This is the link between a robot's elbow and wrist; it turns about its own axis. Heights count from its root face.

Root: a steel hub with a Ø96 pilot bore, eight M8 threads on Ø140 and a slot for a Ø10 dowel 60 mm off the axis. Tip, at 270 mm: the wrist housing, with a Ø42 bore, eight M6 threads on Ø54 and a dowel slot 30 mm off the axis, on the same side. A bearing's outer ring lies in that bore from 313 mm on and must be kept from creeping back. Both thread circles start 22.5° from the dowel's cross axis.

A Ø28 shaft spins through the middle. A 28 × 37 × 6 lip seal at the tip must keep the wrist's grease out.

The tip carries 220 N m of bending at rest, 500 at peak, and up to 444 N m of torque. Mass counts, since the elbow lifts it. Coolant and dust outside; 400 a year.

Light, hollow and round, 400 times a year: A356 aluminium, sand-cast on a core, turned at both ends and drilled.

The tube tapers with the bending, from about Ø119 near the root to Ø78 near the tip, with walls of 6 to 8 mm. At the thin end (Ø78 outside, Ø66 inside) W is 22,700 mm³, so the 500 N m peak gives 22 MPa.

The root flange is Ø160 and 14 mm thick, with the M8 heads outside. At the tip the M6 screws go in from inside, through a 16 mm web, which keeps the neck down to Ø82.

A Ø41.96 spigot, 42.8 mm long, centres the wrist and ends 0.2 mm short of the bearing ring, which it holds in. The seal's Ø37 seat is bored in its end.

Each face has a Ø10 dowel hole. The tip's is the weak spot: alone, it would press its seat with 148 MPa at 444 N m, so the screws must share the torque.

The model, in FreeCAD:

```python
"""Forearm. z counts along its axis from J3, the elbow's joint, toward J5, the wrist's: the root face is at z = 420, the tip face at z = 690."""

import math
import FreeCAD as App
import Part
from FreeCAD import Vector

FOREARM_LENGTH = 805  # J3 to J5, along the forearm
STOCK = 3  # the holes' cutting bodies start this far above the face
FIT = 0.04  # clearance of spigots and sliding seats, taken off the shaft
LEAD = 0.5  # lead-in chamfers
DOWEL = (10, 20, 0.01)
CLEAR = {3: 3.4, 4: 4.5, 5: 5.5, 6: 6.6, 8: 9, 10: 11, 12: 13.5, 16: 17.5}  # ISO 273, medium
DRILL_POINT = 140


def polar(radius, angles, centre=(0, 0)):
    return [(centre[0] + radius * math.cos(math.radians(a)), centre[1] + radius * math.sin(math.radians(a))) for a in angles]


def spaced(count, first=0):
    return [first + k * 360 / count for k in range(count)]


HUB_R, HUB_X, FOREARM_X, FOREARM_END = 80, 420, 434, 690
FOREARM_ROOT_R, FOREARM_TIP_R, FOREARM_WAIST, FOREARM_WALL = 60, 39, 610, 6
NECK_BEARING = (25, 42, 9)
TUBE_D = 28
TUBE_SEAL = (TUBE_D, 37, 6)  # one in the hub and one in the forearm's tip keep the forearm dry
HUB_HOLES = polar(70, spaced(8, 22.5))
HUB_DOWEL, NECK_DOWEL = 60, 30  # from the axis, toward +Y
BIG_MITRE_NOSE = (29, 63)  # diameter, end; heights count from the apex
NECK_HOLES = polar(27, spaced(8, 22.5))


def outline(corners):
    """A face from corners (u, v) or (u, v, radius)."""
    points, ends, edges = [Vector(c[0], 0, c[1]) for c in corners], [], []
    for k, corner in enumerate(corners):
        at = points[k]
        if len(corner) < 3:
            ends.append((at, None, at))
            continue
        radius = corner[2]
        back = (points[k - 1] - at).normalize()
        on = (points[(k + 1) % len(points)] - at).normalize()
        half = back.getAngle(on) / 2
        run = radius / math.tan(half)
        crown = at + (back + on).normalize() * (radius / math.sin(half) - radius)
        ends.append((at + back * run, crown, at + on * run))
    for k, (start, crown, end) in enumerate(ends):
        if crown is not None:
            edges.append(Part.Arc(start, crown, end).toShape())
        edges.append(Part.LineSegment(end, ends[(k + 1) % len(ends)][0]).toShape())
    return Part.Face(Part.Wire(edges))


def turned(profile):
    """A profile of (radius, height) corners revolved about the z axis."""
    return outline(profile).revolve(Vector(0, 0, 0), Vector(0, 0, 1), 360)


def screw_holes(up, points, at, d, depth):
    return [Part.makeCylinder(d / 2, depth + STOCK, Vector(x, y, at + up * STOCK), Vector(0, 0, -up)) for x, y in points]


def dowel_hole(up, point, at, dowel=DOWEL):
    """The reamed bore, and the drilled hole with its point below it."""
    d, depth = dowel[0], dowel[1] / 2
    drill_r, drill_depth = (d - 0.2) / 2, depth + 1
    x, y = point
    down = Vector(0, 0, -up)
    mouth = Vector(x, y, at + up * STOCK)
    return [
        Part.makeCylinder(d / 2, depth + STOCK, mouth, down),
        Part.makeCylinder(drill_r, drill_depth + STOCK, mouth, down),
        Part.makeCone(drill_r, 0, drill_r / math.tan(math.radians(DRILL_POINT / 2)), Vector(x, y, at - up * drill_depth), down),
    ]


HUB_PILOT = (96, 7)
FOREARM_SPIGOT, FOREARM_WEB = FOREARM_LENGTH - BIG_MITRE_NOSE[1] - NECK_BEARING[2] - 0.2, FOREARM_END - 16
TIP_SEAL_X = FOREARM_SPIGOT - TUBE_SEAL[2] - 5  # clear of the lead-in taper at the end of the shaft's Ø28
FOREARM_OUTSIDE = [(FOREARM_ROOT_R + 2.5, FOREARM_X), (FOREARM_ROOT_R - 0.6, FOREARM_X + 5), (FOREARM_TIP_R + 2, FOREARM_WAIST - 20, 300), (FOREARM_TIP_R, FOREARM_END - 26), (FOREARM_TIP_R + 2, FOREARM_END - 24)]
FOREARM_INSIDE = [(FOREARM_TIP_R - FOREARM_WALL, FOREARM_WEB), (FOREARM_TIP_R - FOREARM_WALL, FOREARM_WAIST), (FOREARM_ROOT_R - FOREARM_WALL - 4, FOREARM_X + 20), (42, FOREARM_X + 4)]
FOREARM_ROOT = [(42, HUB_X - 3), ((HUB_PILOT[0] - FIT) / 2 - LEAD, HUB_X - 3), ((HUB_PILOT[0] - FIT) / 2, HUB_X - 3 + LEAD), ((HUB_PILOT[0] - FIT) / 2, HUB_X), (HUB_R - LEAD, HUB_X), (HUB_R, HUB_X + LEAD), (HUB_R, FOREARM_X)]
FOREARM_TIP = [(FOREARM_TIP_R + 2, FOREARM_END), ((NECK_BEARING[1] - FIT) / 2, FOREARM_END), ((NECK_BEARING[1] - FIT) / 2, FOREARM_SPIGOT - LEAD), ((NECK_BEARING[1] - FIT) / 2 - LEAD, FOREARM_SPIGOT),
               (TUBE_SEAL[1] / 2 + LEAD, FOREARM_SPIGOT), (TUBE_SEAL[1] / 2, FOREARM_SPIGOT - 3 * LEAD), (TUBE_SEAL[1] / 2, TIP_SEAL_X), (15.5, TIP_SEAL_X), (15.5, FOREARM_WEB)]
FOREARM_CUTS = (screw_holes(-1, HUB_HOLES, HUB_X, CLEAR[8], FOREARM_X - HUB_X + 0.5) + screw_holes(1, NECK_HOLES, FOREARM_END, CLEAR[6], FOREARM_END - FOREARM_WEB + 0.5)
                + dowel_hole(-1, (0, HUB_DOWEL), HUB_X) + dowel_hole(1, (0, NECK_DOWEL), FOREARM_END))
profile = FOREARM_ROOT + FOREARM_OUTSIDE + FOREARM_TIP + FOREARM_INSIDE

result = turned(profile).cut(FOREARM_CUTS)
Part.show(result)
```
